This robot elbow swings on a cross axis and rolls the forearm about one pointing ahead; their crossing is the datum. The upper arm's links stand 186 mm apart. On one side the elbow's drive module seats 55 mm out, with a 100 mm flange, an 80 mm body and eight M5 screws on a 90 mm circle; its motor, 60 mm square, reaches across to 68 mm on the other side. There a 78 mm ball bearing carries the far link and passes leads. The roll reducer seats 94 mm ahead: 56 mm spigot, 80 mm flange, eight M4 screws on a 72 mm circle. Its belt motor, 40 mm square, lies 80.4 mm above the roll axis. Peaks are 113 N m at the elbow, 44 in roll. A stop, 47.5 mm from the cross axis in a groove of the far link, takes 2.4 kN. From square to the upper arm, the forearm swings 55° down and 150° up. A 5 mm pin in the front, 50 mm under the roll axis, stops the roll. The gripper's lines leave at the front by an M12 cable gland and two M9 air unions, 104 mm above the roll axis. 50 a year.

Two motors, two reducers and a bearing need one rigid box, hollow and with seats on three sides. I sand cast it in A356, on its side round a single core, then mill the seats. The whole rear is open: it supports the core, and later the belt motor and leads go in there before a cover closes it.

The section follows the contents. It is 140 mm wide round the big motor and narrows like a gable to 122 mm above the axis, where the belt motor lies. Ridge and keel are slightly crowned, so the pattern draws there at 1.5°; the side bosses taper 1.3°. Walls are 5 mm, but only 3.8 mm along the rounded front edges and 4 mm round the drive module's flange.

Round bosses reach 92 mm out on each side, which leaves 1 mm to each link. The bearing's seat is 13.6 mm deep, with a groove for a snap ring near its mouth. The travel stop is a lug cast on the bearing boss, 13 mm proud, so its shock goes straight into the casting rather than into a screw.

The part in CadQuery (millimetres):

```python
"""Elbow housing. J3, the cross axis, is x; J4, the roll axis, points ahead, to -y; z is up."""

import math
import cadquery as cq


class Gear:
    def __init__(self, flange_d, flange_t, nose, spigot_d, case_pcd, case_n, case_m):
        self.flange_d, self.flange_t, self.nose, self.spigot_d = flange_d, flange_t, nose, spigot_d
        self.case_pcd, self.case_n, self.case_m = case_pcd, case_n, case_m


class Stop:
    """A lug cast on the housing; it lies under the axis in mid range."""

    def __init__(self, r, width, half, middle):
        self.r, self.width, self.half, self.middle = r, width, half, middle


J3_DOWN = 55
J3_UP = 150
ZERO_PIN, ZERO_DEEP = 4, 8  # at each axis's zero a gauge pin passes two holes or lies in two notches
PITCH = {3: 0.5, 4: 0.7, 5: 0.8}
CORE = {3: 2.5, 4: 3.3, 5: 4.2}
SPOT_FACE = 17
LEAD_IN = 0.5
DRAFT, CAST_STOCK = 1.5, 2.5
J3_GEAR = Gear(flange_d=100, flange_t=10, nose=24, spigot_d=56, case_pcd=90, case_n=8, case_m=5)
WRIST_GEAR = Gear(flange_d=80, flange_t=12, nose=25, spigot_d=56, case_pcd=72, case_n=8, case_m=4)  # the roll reducer
LINK_BEARING = (60, 78, 10)
SNAP_GROOVE = (79.6, 1.6)
SNAP_LAND = 2
UNION_HOLE = 9.5
MODULE_BORE = 80  # takes the drive module's body
J3_STOP = Stop(47.5, 10, 9, 180 - (J3_UP - J3_DOWN) / 2)
STOP_PROUD = 13
J4_STOP_R, J4_STOP_PIN, J4_STOP_PROUD = 50, (5, 12), 4
LINK_X = 102
LINK_BOSS = 9
LINK_R = (63, 56)
RECESS = 2  # each output flange is centred in a recess this deep
ELBOW_HALF, ELBOW_UNDER, ELBOW_EAVES, ELBOW_TOP, ELBOW_RIDGE = 70, 60, 62, 122, 30
ELBOW_REAR = 60
ELBOW_FRONT = 92
ELBOW_WALL = 5
ELBOW_BOSS_X, COLLAR_D, COLLAR_FRONT, ELBOW_BLEND = 92, 128, 100, 15
ELBOW_COVER_SCREWS = [(-56, -46), (56, -46), (-56, 46), (56, 46), (0, 111)]
J4_OUT = 131
J4_PLATE = 63
J4_PADS = [(-31, 76), (31, 76)]
OUTLET_Z, OUTLET_X = 104, 19
ELBOW_BRACKET_SCREWS = [(-44, 46), (44, 46)]
ELBOW_EAR = 7


def pos(x, y, z=0):
    return cq.Location((x, y, z))


def rot(axis, degrees):
    return cq.Location((0, 0, 0), axis, degrees)


TO_RIGHT = rot((0, 1, 0), 90)
TO_LEFT = rot((0, 1, 0), -90)
TO_FRONT = rot((1, 0, 0), 90)
DOWNWARD = rot((1, 0, 0), 180)


def up(z):
    return pos(0, 0, z)


def spots(points, at):
    return [at * pos(x, y) for x, y in points]


def polar(r, degrees):
    return r * math.cos(math.radians(degrees)), r * math.sin(math.radians(degrees))


def bolt_circle(pcd, count, at):
    """Places on a circle; they straddle the x axis."""
    return spots([polar(pcd / 2, (k + 0.5) * 360 / count) for k in range(count)], at)


def placed(body, at):
    """Copies of a body at one place or at a list of places."""
    places = at if isinstance(at, list) else [at]
    return body.newObject([body.val().moved(place) for place in places])


def rod(d, z0, z1, at):
    return placed(cq.Workplane("XY", origin=(0, 0, z0)).circle(d / 2).extrude(z1 - z0), at)


def turned(profile, at):
    """Revolves a half section of (diameter, z) about z."""
    section = cq.Workplane("XZ").polyline([(d / 2, z) for d, z in profile]).close()
    return placed(section.revolve(360, (0, 0, 0), (0, 1, 0)), at)


def seat(d, depth, at):
    """A bored seat with a lead-in, going down from the face at z = 0."""
    return turned([(0, 0), (d + 2 * LEAD_IN, 0), (d, -LEAD_IN), (d, -depth), (0, -depth)], at)


def drill_point(d):
    return d / 2 / math.tan(math.radians(70))


def blind(d, depth, at):
    return turned([(0, 0), (d, 0), (d, -depth), (0, -depth - drill_point(d))], at)


def tapped(m, depth, at):
    """A blind thread, with the tap drill going two pitches deeper."""
    end = depth + 2 * PITCH[m]
    return turned([(0, 0), (m, 0), (m, -depth), (CORE[m], -depth), (CORE[m], -end), (0, -end - drill_point(CORE[m]))], at)


def screw_boss(reach, z0, z1, at):
    """A boss round the origin that runs out along x into the wall."""
    body = (
        cq.Workplane("XY", origin=(0, 0, z0))
        .center((reach - 6) / 2, 0)
        .rect(reach + 6, 12)
        .extrude(z1 - z0)
        .edges("|Z")
        .fillet(5.5)
    )
    return placed(body, at)


def zero_notch(at, depth):
    """Its round end lies at the origin, and it opens along x."""
    return placed(cq.Workplane("XY").center(6, 0).slot2D(12 + ZERO_PIN, ZERO_PIN).extrude(-depth), at)


def stop_lug(stop, at):
    inner, outer = stop.r - stop.width / 2, stop.r + stop.width / 2
    start, end = stop.middle - stop.half, stop.middle + stop.half
    lug = (
        cq.Workplane("XY")
        .moveTo(*polar(outer, start))
        .threePointArc(polar(outer, stop.middle), polar(outer, end))
        .tangentArcPoint(polar(inner, end), relative=False)
        .threePointArc(polar(inner, stop.middle), polar(inner, start))
        .tangentArcPoint(polar(outer, start), relative=False)
        .close()
        .extrude(STOP_PROUD)
    )
    return placed(lug, at)


def flange_back(g):
    return -g.nose - g.flange_t


ADAPTER_T = 6


def module_seat(g):
    return flange_back(g) - ADAPTER_T


LINK_SEAT = SNAP_LAND + SNAP_GROOVE[1] + LINK_BEARING[2]  # from the housing's face to the bearing's shoulder

J3_OUT = LINK_X - LINK_BOSS + RECESS
J3_AT = pos(J3_OUT, 0) * TO_RIGHT
J3_BEARING_FACE = pos(-ELBOW_BOSS_X, 0) * TO_LEFT
J4_AT = TO_FRONT * up(J4_OUT)
ELBOW_BACK = TO_FRONT * up(-ELBOW_REAR)  # x across, y up, z ahead
J4_STOP = TO_FRONT * pos(0, -J4_STOP_R, COLLAR_FRONT)
J4_ZERO, J4_ZERO_DEEP = TO_FRONT * rot((0, 0, 1), -90) * pos(COLLAR_D / 2, 0, COLLAR_FRONT), 5
OUTLETS = TO_FRONT * pos(0, OUTLET_Z, ELBOW_FRONT)


def elbow_prism(inset, z0, z1):
    """The gabled section (x, z), drawn out ahead; ridge and keel are crowned for the draft."""
    half, under, ridge = ELBOW_HALF - inset, inset - ELBOW_UNDER, ELBOW_RIDGE - inset / 2
    crown = math.tan(math.radians(DRAFT))
    side = [(half, under + half * crown, 16 - inset), (half, ELBOW_EAVES - inset / 3, 60 - inset), (ridge, ELBOW_TOP - inset - ridge * crown, 16 - inset)]
    corners = [(0, under, 150 - inset), *side, (0, ELBOW_TOP - inset, 150 - inset), *[(-x, z, r) for x, z, r in side[::-1]]]
    outline = cq.Face.makeFromWires(cq.Wire.makePolygon([cq.Vector(x, z, 0) for x, z, r in corners], close=True))
    for x, z, r in corners:
        corner = min(outline.Vertices(), key=lambda v: math.hypot(v.X - x, v.Y - z))
        outline = outline.fillet2D(r, [corner])
    prism = cq.Solid.extrudeLinear(outline, cq.Vector(0, 0, z1 - z0))
    return cq.Workplane(obj=prism.moved(TO_FRONT * up(z0)))


def elbow_skin(stock):
    skin = (
        elbow_prism(0, -ELBOW_REAR - 2 * stock, ELBOW_FRONT + 2 * stock)
        .faces("<Y")
        .edges()
        .fillet(ELBOW_BLEND)
        .union(rod(COLLAR_D + 4, ELBOW_FRONT - 12, COLLAR_FRONT + 2 * stock, TO_FRONT))
        .union(turned([(0, ELBOW_HALF - 20), (2 * LINK_R[1] + 2, ELBOW_HALF - 20), (2 * LINK_R[1], ELBOW_BOSS_X + stock), (0, ELBOW_BOSS_X + stock)], [TO_RIGHT, TO_LEFT]))
    )
    # the roots of the two side bosses
    near, far, reach = ELBOW_HALF - 15, ELBOW_HALF + 5, LINK_R[1] + 4
    right = cq.selectors.BoxSelector((near, -reach, -reach), (far, reach, reach), boundingbox=True)
    left = cq.selectors.BoxSelector((-far, -reach, -reach), (-near, reach, reach), boundingbox=True)
    return skin.edges(right + left).fillet(4)


def elbow_room(stock):
    seat_x, well, rear = J3_OUT + module_seat(J3_GEAR), J3_GEAR.flange_d + 1, -ELBOW_REAR - 2 * stock
    room = elbow_prism(ELBOW_WALL, rear, ELBOW_FRONT - ELBOW_WALL)
    room = room.cut(rod(well + 8, seat_x - 15, ELBOW_HALF, TO_RIGHT))
    for x, z in ELBOW_COVER_SCREWS:
        out = math.degrees(math.atan2(z, x)) if z < 0 or not x else 90 - math.copysign(90, x)
        room = room.cut(screw_boss(20, rear, 14 - ELBOW_REAR, TO_FRONT * pos(x, z) * rot((0, 0, 1), out)))
    for x, z in ELBOW_BRACKET_SCREWS:
        room = room.cut(screw_boss(20, rear, ELBOW_EAR - ELBOW_REAR, TO_FRONT * pos(x, z) * rot((0, 0, 1), 0 if x > 0 else 180)))
    for x, z in J4_PADS:
        room = room.cut(screw_boss(36, J4_PLATE + 3, ELBOW_FRONT, TO_FRONT * pos(x, z) * rot((0, 0, 1), 0 if x > 0 else 180)))
        room = room.cut(rod(11, J4_PLATE - stock, J4_PLATE + 4, TO_FRONT * pos(x, z)))
    room = room.union(rod(WRIST_GEAR.spigot_d - 2 * stock, ELBOW_FRONT - 9, COLLAR_FRONT + 2 * stock, TO_FRONT))
    room = room.union(turned([(0, 0), (MODULE_BORE - 2 * stock, 0), (MODULE_BORE - 2 * stock, seat_x + stock), (well - 2 * stock, seat_x + stock), (well - 2 * stock, ELBOW_BOSS_X + stock), (0, ELBOW_BOSS_X + stock)], TO_RIGHT))
    bearing_x, shoulder = ELBOW_BOSS_X - LINK_SEAT - 3, LINK_BEARING[1] - 6 - 2 * stock
    return room.union(turned([(0, 0), (well - 4, 0), (well - 4, bearing_x - 5), (well - 14, bearing_x), (shoulder, bearing_x), (shoulder, ELBOW_BOSS_X + stock), (0, ELBOW_BOSS_X + stock)], TO_LEFT))


def direct_joint_seats(body, g, at, end, bearing_face, stop):
    """The drive module's seat on one side; the ball bearing's, the stop lug and the zero hole on the other."""
    return (
        body.cut(seat(g.flange_d + 1, end - module_seat(g), at * up(end)))
        .cut(seat(MODULE_BORE, 17, at * up(module_seat(g))))
        .cut(tapped(g.case_m, 10, bolt_circle(g.case_pcd, g.case_n, at * up(module_seat(g)))))
        .cut(seat(LINK_BEARING[1], LINK_SEAT, bearing_face))
        .cut(rod(SNAP_GROOVE[0], -SNAP_LAND - SNAP_GROOVE[1], -SNAP_LAND, bearing_face))
        .cut(rod(LINK_BEARING[1] - 6, -30, 0, bearing_face))
        .union(stop_lug(stop, bearing_face))
        .cut(blind(ZERO_PIN, ZERO_DEEP, bearing_face * pos(stop.r, 0)))
    )


g, stock = WRIST_GEAR, CAST_STOCK
elbow = elbow_skin(stock).cut(elbow_room(stock))
elbow = elbow.intersect(
    cq.Workplane("XY")
    .box(2 * ELBOW_BOSS_X, COLLAR_FRONT + ELBOW_REAR, 4 * ELBOW_TOP)
    .translate((0, (ELBOW_REAR - COLLAR_FRONT) / 2, 0))
)
elbow = elbow.cut(turned([(COLLAR_D, ELBOW_FRONT), (3 * ELBOW_TOP, ELBOW_FRONT), (3 * ELBOW_TOP, COLLAR_FRONT), (COLLAR_D, COLLAR_FRONT)], TO_FRONT))
elbow = direct_joint_seats(elbow, J3_GEAR, J3_AT, ELBOW_BOSS_X - J3_OUT, J3_BEARING_FACE, J3_STOP)
elbow = (
    elbow.cut(seat(g.flange_d + 1, COLLAR_FRONT - J4_OUT - flange_back(g), TO_FRONT * up(COLLAR_FRONT)))
    .cut(seat(g.spigot_d, 10, J4_AT * up(flange_back(g))))
    .cut(rod(g.case_m, -10, 0, bolt_circle(g.case_pcd, g.case_n, J4_AT * up(flange_back(g)))))
    .cut(tapped(3, 7, spots([(-x, z) for x, z in ELBOW_COVER_SCREWS], ELBOW_BACK * rot((0, 1, 0), 180))))
    .cut(rod(4, 0, ELBOW_EAR, spots(ELBOW_BRACKET_SCREWS, ELBOW_BACK)))
)
for x, z in J4_PADS:
    elbow = elbow.cut(rod(SPOT_FACE, J4_PLATE - 3, J4_PLATE, TO_FRONT * pos(x, z)))
    elbow = elbow.cut(tapped(4, 9, TO_FRONT * pos(x, z, J4_PLATE) * DOWNWARD))
elbow = (
    elbow.cut(blind(J4_STOP_PIN[0], J4_STOP_PIN[1] - J4_STOP_PROUD, J4_STOP))
    .cut(zero_notch(J4_ZERO, J4_ZERO_DEEP))
    .cut(rod(12, -ELBOW_WALL - 1, 0, OUTLETS))
    .cut(rod(UNION_HOLE, -ELBOW_WALL - 1, 0, spots([(-OUTLET_X, 0), (OUTLET_X, 0)], OUTLETS)))
)

result = elbow
```
